Two of these, one on each side, let a robot's load bed tip by 50 degrees. One design has to serve both sides; that makes 4,000 a year.

Heights are from the top of the base plate, widths from the robot's centreline. The hinge axis runs crosswise, 12 mm up. The bed's own lug, 1.5 mm thick, hangs with its inner face at 17.5 mm and turns on a 5.95 mm bush. An M3 screw from outside clamps this bush against your part at 17.0 mm, and needs a steel thread there, because technicians take the bed off often.

The base plate is 1.5 mm thick and ends at 26.5 mm. It has 3.4 mm holes at 22.5 mm, 5.5 mm ahead of and behind the axis, for M3 screws from below.

The lifting link sits off to one side, so one hinge can see 141 N fore and aft if the link's servo stalls with the bed down.

A lug and a foot at right angles make a single fold, so this is a laser-cut angle of 1.5 mm 5052-H32. It is symmetric fore and aft; turned round, it fits the other side.

The lug's outer face stands at 17.0 mm and takes the end of the bush. The steel thread is an M3 clinch nut on the far side, in a 4.2 mm hole. It needs 4.8 mm of sheet all round, which sets the eye's radius of 5 mm. From there the lug widens to 19 mm at the fold. Over the 9 mm from the axis down to the fold, 141 N bends it to only about 14 MPa.

The foot reaches outward under the bed's lug, flush with the plate's edge. Its screws are 4 mm from the edges, too near for clinch nuts, so the foot itself is tapped M3. With the screws 11 mm apart, 141 N at 12 mm height pulls one of them with 154 N.

The model, in CadQuery:

```python
"""Hinge bracket. x = 0 is the lug's inner face, 15.5 from the robot's centreline, and +x points outward; y = 0 is the hinge axis, z = 0 the top of the base plate."""

import math
import cadquery as cq

SIDES = (1, -1)  # behind the hinge axis, ahead of it
SHEET = 1.5
BEND = 2 * SHEET
M3 = 3.0
SMALL_CLINCH_HOLE = 4.2
EYE = 5
PLATE_HALF = 26.5
HINGE_RISE = 12
HINGE_X = 17
HINGE_SCREW_X = 22.5
HINGE_SCREW_DY = 5.5

rise = HINGE_RISE
half = 9.5
reach = PLATE_HALF - HINGE_X + SHEET
screws = [(HINGE_SCREW_X - HINGE_X + SHEET, s * HINGE_SCREW_DY) for s in SIDES]
hole = M3
bore = SMALL_CLINCH_HOLE

# the quarter bend, about (BEND, BEND)
outer_mid = BEND - BEND * math.sqrt(0.5)
inner_mid = BEND - (BEND - SHEET) * math.sqrt(0.5)
bend = (
    cq.Workplane("XZ")
    .moveTo(BEND, 0)
    .threePointArc((outer_mid, outer_mid), (0, BEND))
    .lineTo(SHEET, BEND)
    .threePointArc((inner_mid, inner_mid), (BEND, SHEET))
    .close()
    .extrude(half, both=True)
)

foot = (
    cq.Workplane("XY")
    .box(reach - BEND, 2 * half, SHEET, centered=(False, True, False))
    .translate((BEND, 0, 0))
    .edges("|Z and >X")
    .fillet(1.5)
)

# the lug's sides run tangent to its round eye
angle = math.atan2(BEND - rise, half) + math.acos(EYE / math.hypot(half, BEND - rise))
touch_y, touch_z = EYE * math.cos(angle), rise + EYE * math.sin(angle)
lug = (
    cq.Workplane("YZ")
    .moveTo(-half, BEND)
    .lineTo(half, BEND)
    .lineTo(touch_y, touch_z)
    .threePointArc((0, rise + EYE), (-touch_y, touch_z))
    .close()
    .extrude(SHEET)
)

bracket = (
    bend.union(foot)
    .union(lug)
    .cut(cq.Workplane("YZ").center(0, rise).circle(bore / 2).extrude(SHEET))
    .cut(cq.Workplane("XY").pushPoints(screws).circle(hole / 2).extrude(SHEET))
)

result = bracket
```
